- Shields the satellite receiver on top of a drone when the craft tips over.
- Datum: receiver's axis, and the table that it stands on.
- The receiver is 46 mm across, and its top is 10 mm above the table. It needs open sky above and, for its built-in compass, no metal near it.
- Four spacers carry the shield, 15 mm high, 36 mm from the axis at 90° steps, with M3 threads in their tops.
- Load: 30 N, the craft's weight with a margin, anywhere on the shield.
- 1,000 a year, dry outdoor use.

Open sky and protection together suggest a ring that stands higher than the receiver and wider than it. The spacers put its underside 5 mm above the receiver, and the 62 mm bore leaves 8 mm all round.

I rout it from 2 mm glass-epoxy laminate, which radio signals pass and which doesn't disturb a compass.

The ring is 76 mm outside, so its band is 7 mm wide. Midway between two spacers, 51 mm apart, 30 N gives about 30 x 51 / 4 / 4.7 mm³ = 82 MPa in bending, well within the laminate's strength.

At the screws the band alone would leave only 0.4 mm outside a 3.2 mm hole. Four ears, 8.5 mm wide, bring that to 2.65 mm. They blend into the ring with 3 mm fillets.

CAD program (build123d, mm):

```python
"""Guard ring, about the receiver's axis. Its underside is at z = 0, which is 15 mm above the table."""

from build123d import *

M3_CLEAR = 3.2
PLATE_T = 2
GUARD_D = 76
GUARD_BORE = 62
EAR_R = 36
EAR_W = 8.5
EAR_FILLET = 3
CUT = Mode.SUBTRACT


def eared_disc(d):
    with BuildSketch() as disc:
        Circle(d / 2)
        for angle in (0, 90):
            SlotCenterToCenter(2 * EAR_R, EAR_W, rotation=angle)
        fillet([v for v in disc.vertices() if abs(Vector(v).length - d / 2) < 1e-3 and min(abs(v.X), abs(v.Y)) > 1], EAR_FILLET)
        with PolarLocations(EAR_R, 4):
            Circle(M3_CLEAR / 2, mode=CUT)
    return disc.sketch


disc = eared_disc(GUARD_D)
with BuildPart() as ring:
    with BuildSketch():
        add(disc)
        Circle(GUARD_BORE / 2, mode=CUT)
    extrude(amount=PLATE_T)

result = ring.part
```
